Each track of a small electric vehicle is driven by a 20 mm shaft in two sealed 6004 bearings (20 × 42 × 12 mm), one in each of two upright plates, 6 and 8 mm thick. Measured outward from the track's centre line, a plate's inner face is at 64 mm and the bearing must lie from 58 to 70 mm, its inner ring against a wheel hub; the wheel's face is recessed round that hub, 103 mm across and 11 mm deep. The housing must fit either plate, whose end is 74 mm high and will be drilled to suit, let a 26 mm spacer pass outward, and carry about 1.5 kN radially at 446 rpm in mud and rain. Four are needed in the year.

The bearing lies astride the plate's inner face, so the housing has to pass through the plate. A 48 mm pilot does that and leaves 3 mm of wall round the bearing. Behind it, a flange of 72 mm fits the 74 mm plate end and reaches only 2 mm into the wheel's recess.

The bearing goes in from the flange side to a shoulder 14 mm deep, which leaves it 2 mm below the face, just where the hub meets it. The seat is 41.98 mm, a light press. Beyond the shoulder a 34 mm bore clears the 26 mm spacer.

Four M5 threads on a 62 mm circle run through the 8 mm flange, so the screws go in from outside and no nut has to be reached beside the wheel. The pilot is 13 mm long and suits both plates. 6061-T6 turns well, and anodising protects it.

The part in build123d (millimetres):

```python
"""Bearing housing. z runs outward from the flange's face on the wheel's side, which lies 56 mm from the track's centre line."""

import math
from build123d import *

WHEEL_W = 32
WHEEL_U = 26
SHAFT_BEARING = (20, 42, 12)
FORK_U = 64
HOUSING_U, HOUSING_FLANGE, HOUSING_D, HOUSING_L, HOUSING_PCD = 56, 72, 48, 21, 62
CUT = Mode.SUBTRACT


def polar(radius, degrees):
    return radius * math.cos(math.radians(degrees)), radius * math.sin(math.radians(degrees))


def outline(corners, plane=Plane.XY):
    """A closed sketch through corners (a, b) or (a, b, radius)."""
    with BuildSketch() as flat:
        with BuildLine():
            Polyline(*[c[:2] for c in corners], close=True)
        make_face()
        for a, b, r in (c for c in corners if c[2:] and c[2]):
            fillet(flat.vertices().sort_by_distance((a, b, 0))[0], r)
    face = flat.face()
    return plane * (face if face.normal_at().Z > 0 else -face)


def half_section(*corners):
    """The section of a turned piece from corners (diameter, z) or (diameter, z, chamfer)."""
    spots, points = [Vector(c[0] / 2, c[1]) for c in corners], []
    for k, (spot, corner) in enumerate(zip(spots, corners)):
        neighbours = spots[k - 1], spots[(k + 1) % len(spots)]
        points += [spot + (n - spot).normalized() * corner[2] for n in neighbours] if corner[2:] else [spot]
    return outline([(p.X, p.Y) for p in points], Plane.XZ)


def holes(d, spots, plane=Plane.XY, reach=(-1000, 1000)):
    """Holes square to the plane."""
    add([Solid.make_cylinder(d / 2, reach[1] - reach[0], Plane(plane.from_local_coords((*p, reach[0])), plane.x_dir, plane.z_dir)) for p in spots], mode=CUT)


def ring_of(count, diameter, start=0):
    return [polar(diameter / 2, start + 360 * k / count) for k in range(count)]


SHAFT_BEARING_U = WHEEL_U + WHEEL_W

flange, floor, seat = FORK_U - HOUSING_U, SHAFT_BEARING_U - HOUSING_U + SHAFT_BEARING[2], SHAFT_BEARING[1] - 0.02  # N7
with BuildPart() as housing:
    revolve(half_section((seat, 0, 0.5), (HOUSING_FLANGE, 0, 0.5), (HOUSING_FLANGE, flange, 0.5), (HOUSING_D, flange), (HOUSING_D, HOUSING_L, 2),
                         (34, HOUSING_L, 0.5), (34, floor), (seat, floor)))
    holes(5, ring_of(4, HOUSING_PCD, 45))

result = housing.part
```
